Behind a robot hand all cables gather into one trunk, 9 mm thick, which needs a fixed point so that a tug on it doesn't reach the connections. The hand's bracket offers a flat side with two M3 threads, 6.1 mm apart in a line running backward; its rear edge is 2.7 mm behind the second. The trunk's nylon clip is fastened by an M3 screw with 3 mm of thread to spare beyond the clip. That screw belongs on the same line, 36.7 mm behind the second thread, and the clip hangs on the side towards the bracket's middle, with the trunk about 10 mm further back. Allow for a tug of 20 N from any direction. Ten hands are built a year.

All three screws lie on one line and in one plane, so a flat strip does the job without a bend. It is laser-cut from 5052 sheet, with round ends, 12 mm wide and 54.8 mm long.

The clip's screw settles the thickness. At 3 mm the strip holds all of its free thread, and no nut is needed.

A sideways tug is the worst case, as it bends the strip over its thin direction. From the bracket's edge to the trunk is 44 mm, so 20 N gives 880 N mm. The section modulus is 12 × 3² / 6 = 18 mm³, and the stress 49 MPa, against a yield of 193 MPa.

Two 3.4 mm clearance holes take the bracket's screws. Having two of them keeps the arm from turning when the trunk is pulled up or down.

The part in build123d (millimetres):

```python
"""Cable arm. X runs sideways from the bracket's middle, Y up and Z forward.

The bracket's flat side is at X = 7, and its second thread at Y = -50, Z = -39.3.
"""

from typing import NamedTuple
from build123d import *

THREAD_PITCH = {1.6: 0.35, 2: 0.4, 2.5: 0.45, 3: 0.5, 4: 0.7, 5: 0.8, 10: 1.5}
BRACKET_W = 14
ARM_T = 3
ARM_W = 12
ARM_Y = -50
ARM_END = -76
ARM_SCREWS = (-33.2, -39.3)


class Drilling(NamedTuple):
    """A hole from its mouth inward. kind: drill, ream or tap; sink: diameter of its countersink; recess: diameter and depth of its counterbore."""
    at: tuple
    along: tuple
    d: float
    depth: float
    kind: str = "drill"
    sink: float = 0
    blind: bool = False
    recess: tuple = (0, 0)

    @property
    def core(self):
        if self.kind == "ream":
            return round(self.d - 0.2, 1)
        return round(self.d - THREAD_PITCH[self.d], 2) if self.kind == "tap" else self.d

    @property
    def core_depth(self):
        return self.depth + (2 * THREAD_PITCH[self.d] if self.kind == "tap" else 0.6 * (self.kind == "ream"))


def tapped(at, along, d, depth, blind=False):
    return Drilling(at, along, d, depth, "tap", blind=blind)


ARM_HOLES = [Drilling((BRACKET_W / 2 + ARM_T, ARM_Y, z), (-1, 0, 0), 3.4, ARM_T) for z in ARM_SCREWS]
ARM_TAP = tapped((BRACKET_W / 2, ARM_Y, ARM_END), (1, 0, 0), 3, ARM_T)
STANDING = (Align.CENTER, Align.CENTER, Align.MIN)
SIDE_VIEW = Plane(origin=(0, 0, 0), x_dir=(0, 0, 1), z_dir=(-1, 0, 0))  # sketches in Z and Y


def drill(*holes):
    for hole in holes:
        mouth = Plane(hole.at, z_dir=hole.along)
        with Locations(mouth):
            Cylinder(hole.d / 2, hole.depth, align=STANDING, mode=Mode.SUBTRACT)
            if hole.sink:
                Cone(hole.sink / 2, hole.d / 2, (hole.sink - hole.d) / 2, align=STANDING, mode=Mode.SUBTRACT)
            if hole.recess[0]:
                Cylinder(hole.recess[0] / 2, hole.recess[1], align=STANDING, mode=Mode.SUBTRACT)
            if hole.blind:
                Cylinder(hole.core / 2, hole.core_depth, align=STANDING, mode=Mode.SUBTRACT)


with BuildPart() as arm:
    with BuildSketch(SIDE_VIEW.offset(-BRACKET_W / 2)):
        with Locations(((ARM_SCREWS[0] + ARM_END) / 2, ARM_Y)):
            SlotCenterToCenter(ARM_SCREWS[0] - ARM_END, ARM_W)
    extrude(amount=-ARM_T)
    drill(*ARM_HOLES, ARM_TAP)

result = arm.part
```
